Each wheel of a toy robot has a closed gear drive. This is its outer housing; 200,000 a year, for both sides. Datum: wheel axis at the robot's middle plane, x toward the motor, z outward, in mm.

- Lid: joins at z 9.6, with screws at x −15 and 65.3. It carries the inner ends of the gear pins and the wheel shaft, and three prongs on it hold the front of the motor's can.
- Gears: axes at x 0, 13, 26 and 39, tip radius 10.5. Steel pins, 2 across, end at z 20 at x 13, 26 and 39. The gears there reach z 17.8, 14.4 and 11.0.
- Wheel shaft: journal 8.4 across from z 19.4 to 45, behind an 11 mm collar.
- Motor: axis x 52, 20.1 across, 15.1 over flats that face along x, z 10.8 to 35.8. Its rear boss is 10 across and 2.3 long. Solder tags on the +x flat at the rear need leads.
- The base holds the housing in an 11.9 hole near z 43, and stops it outward by a rib at z 21.2.
- Load: 90 N outward at the wheel.

The case has to place the outer ends of gear pins, shaft and motor in one piece, so I mould it in ABS with 1.5 mm walls. The lid places their inner ends. Gear room, motor pocket and axle bore are all formed by one core, which keeps them in line.

A long nose, 11.6 mm across at its end, carries the shaft. Its bore is 8.6 mm at the mouth and widens inward with the draft. The shaft therefore bears at the outer end, next to the wheel and close to where the base's wall supports the nose. The shaft's collar meets the roof at z 19.6, so a 90 N pull passes into the case and on to the base.

Three tapered posts come down from the roof to 0.2 mm above the gears. Each has a chamfered seat for its pin. The motor's pocket follows the can's −x flat within 0.4 mm, so the motor can't turn. On the +x side it leaves 1.5 mm for the solder tags, and a slot at its rear lets the leads out.

Outline and screw ears are symmetrical about the line of axes, so the same case serves right and left.

The part in CadQuery (millimetres):

```python
"""Drive case."""

import math
import cadquery as cq

WALL = 1.8
DRAFT = 1.2
TAPER = 0.7  # the draft of bosses, bores and hidden ribs
SHUT_OFF = 5  # the lean of faces on which a mould's halves shut
SEAT = 0.1  # round a piece that is only located
LEAD_IN = 0.4  # the chamfer at the mouth of a bore
CORNER_R, SEAT_CORNER_R = 0.9, 0.4  # inside the shells, where walls meet; the smaller one is for a motor's seat and for bosses near a wall
CLEAR_D = 2.9
BOSS_D = 5.2
MOTOR_D = 20.1
MOTOR_FLATS = 15.1
MOTOR_L = 25
MOTOR_TAIL = (10, 2.3)
PIN_D = 2
GEAR_PIN_L = 18
GEAR_W, PINION_W, GEAR_STEP, GEAR_SPACING = 2.8, 3.8, 3.4, 13
JOURNAL_PLAY = 0.2
END_PLAY = 0.2
CASE_WALL = 1.5
CASE_R = 11
CASE_SPLIT = 9.6
CASE_ROOF = 19.6
CASE_NOSE_END = 45
FIRST_GEAR_Z = 4.4
GEAR_PIN_Z = 2
MOTOR_FACE_Z = 10.8
MOTOR_X = 4 * GEAR_SPACING
CASE_END = 4 * GEAR_SPACING + 9.4
CASE_EARS, CASE_NOSE_D = [(-15, 0), (CASE_END + 3.9, 0)], 11.6
JOURNAL_D = 8.4


def tan(degrees):
    return math.tan(math.radians(degrees))


def outline(x0, x1, y, z, inset=0.0, radii=None):
    """A rectangle from -y to y with its sides moved in by inset; radii are those of its left and right corners."""
    half = y - inset
    sketch = cq.Sketch().rect(x1 - x0 - 2 * inset, 2 * half)
    if radii:
        # a short flat is left between two corners that would meet
        left, right = [min(radius - inset, 0.97 * half) for radius in radii]
        sketch = sketch.vertices("<X").fillet(left).reset().vertices(">X").fillet(right).reset()
    return sketch.moved(cq.Location(cq.Vector((x0 + x1) / 2, 0, z)))


def prism(x0, x1, y, z0, z1, draft=DRAFT, inset=0.0, radii=None):
    """An outline at z0, drawn out to z1 and narrowing on the way by the draft."""
    foot = outline(x0, x1, y, z0, inset, radii)
    end = outline(x0, x1, y, z1, inset + abs(z1 - z0) * tan(draft), radii)
    return cq.Workplane("XY").placeSketch(foot, end).loft(ruled=True)


def post(spot, d, z0, z1, draft=TAPER):
    """A round of diameter d at z0, narrowing toward z1 by the draft."""
    height = abs(z1 - z0)
    cone = cq.Solid.makeCone(
        d / 2, d / 2 - height * tan(draft), height, cq.Vector(spot[0], spot[1], z0), cq.Vector(0, 0, z1 - z0)
    )
    return cq.Workplane(obj=cone)


def lead_in(spot, d, mouth, way, size=LEAD_IN):
    """The chamfer at the mouth of a bore that runs that way."""
    return post(spot, d + 2 * size, mouth, mouth + way * (size + 0.2), 45)


def pin_seat(spot, d, floor, mouth, draft=TAPER):
    """A cored hole that holds a steel pin at its floor, and widens to a chamfer that leads it in."""
    flare = 2 * abs(mouth - floor) * tan(draft)
    return post(spot, d + 0.02, floor, mouth, -draft).union(
        lead_in(spot, d + flare, mouth, math.copysign(1, floor - mouth))
    )


def gear_level(k):
    """The underside of the k-th wheel from the motor."""
    return FIRST_GEAR_Z + k * GEAR_STEP


def gear_spot(k):
    return (3 - k) * GEAR_SPACING, 0


def gear_room(end, grow=0.0):
    """The hollow of the case, from its joint to its rounded end; with grow, the wall round it."""
    room = prism(-CASE_R, CASE_END, CASE_R, CASE_SPLIT, end, 1, -grow, (CASE_R, 8))
    return room.faces(">Z").edges().fillet(CORNER_R + grow)


def motor_tower(grow=0.0):
    """The motor's pocket, or with grow the wall round it."""
    z0, z1 = CASE_ROOF - 1, MOTOR_FACE_Z + MOTOR_L + SEAT + grow
    flats = prism(MOTOR_X - MOTOR_FLATS / 2 - 0.4, CASE_END - 0.15, 15, z0, z1, TAPER, -grow)
    tower = post((MOTOR_X, 0), MOTOR_D + 0.9 + 2 * grow, z0, z1, 0.8).intersect(flats)
    return tower if grow else tower.faces(">Z").edges().fillet(SEAT_CORNER_R)


def drive_room():
    """The hollow of the wheel drive's case."""
    return (
        gear_room(CASE_ROOF)
        .union(motor_tower())
        .union(post((0, 0), JOURNAL_D + JOURNAL_PLAY, CASE_NOSE_END, CASE_ROOF - 1, -TAPER))
    )


def case_ear(spot, z0, z1):
    root = math.copysign(3.4, -spot[0]) + spot[0]
    r = (BOSS_D + 0.8) / 2
    return prism(min(spot[0], root) - r, max(spot[0], root) + r, r, z0, z1, radii=(r, r))


def lead_slot():
    return prism(MOTOR_X + 6.3, CASE_END + 5, 5, MOTOR_FACE_Z + MOTOR_L + 3, MOTOR_FACE_Z + MOTOR_L - 6, SHUT_OFF)


# the wheels' room and the nose, with a fillet round the nose's foot
roof_top = CASE_ROOF + CASE_WALL
case = (
    gear_room(roof_top, CASE_WALL)
    .union(post((0, 0), CASE_NOSE_D, CASE_NOSE_END, CASE_ROOF, -TAPER))
    .edges(cq.selectors.BoxSelector((-7, -7, roof_top - 0.1), (7, 7, roof_top + 0.1), boundingbox=True))
    .fillet(CORNER_R)
)

case = case.union(motor_tower(CASE_WALL))
for spot in CASE_EARS:
    case = case.union(case_ear(spot, CASE_SPLIT, CASE_SPLIT + WALL))
case = case.cut(drive_room())

# bosses that hold the wheels' pins
for k in range(3):
    top = gear_level(k) + GEAR_W + PINION_W + END_PLAY
    case = case.union(post(gear_spot(k), 4.3, top, CASE_ROOF + 0.5, -0.7))
    case = case.cut(pin_seat(gear_spot(k), PIN_D, GEAR_PIN_Z + GEAR_PIN_L + SEAT, top))

# openings for the motor's tail and leads, and the screw holes
motor_end = MOTOR_FACE_Z + MOTOR_L
tail = (
    cq.Workplane("XY", origin=(MOTOR_X, 0, motor_end))
    .circle(MOTOR_TAIL[0] / 2 + SEAT)
    .extrude(CASE_NOSE_END - motor_end)
)
screws = cq.Workplane("XY", origin=(0, 0, CASE_SPLIT)).pushPoints(CASE_EARS).circle(CLEAR_D / 2).extrude(WALL)
case = case.cut(tail).cut(lead_slot()).cut(screws)

result = case
```
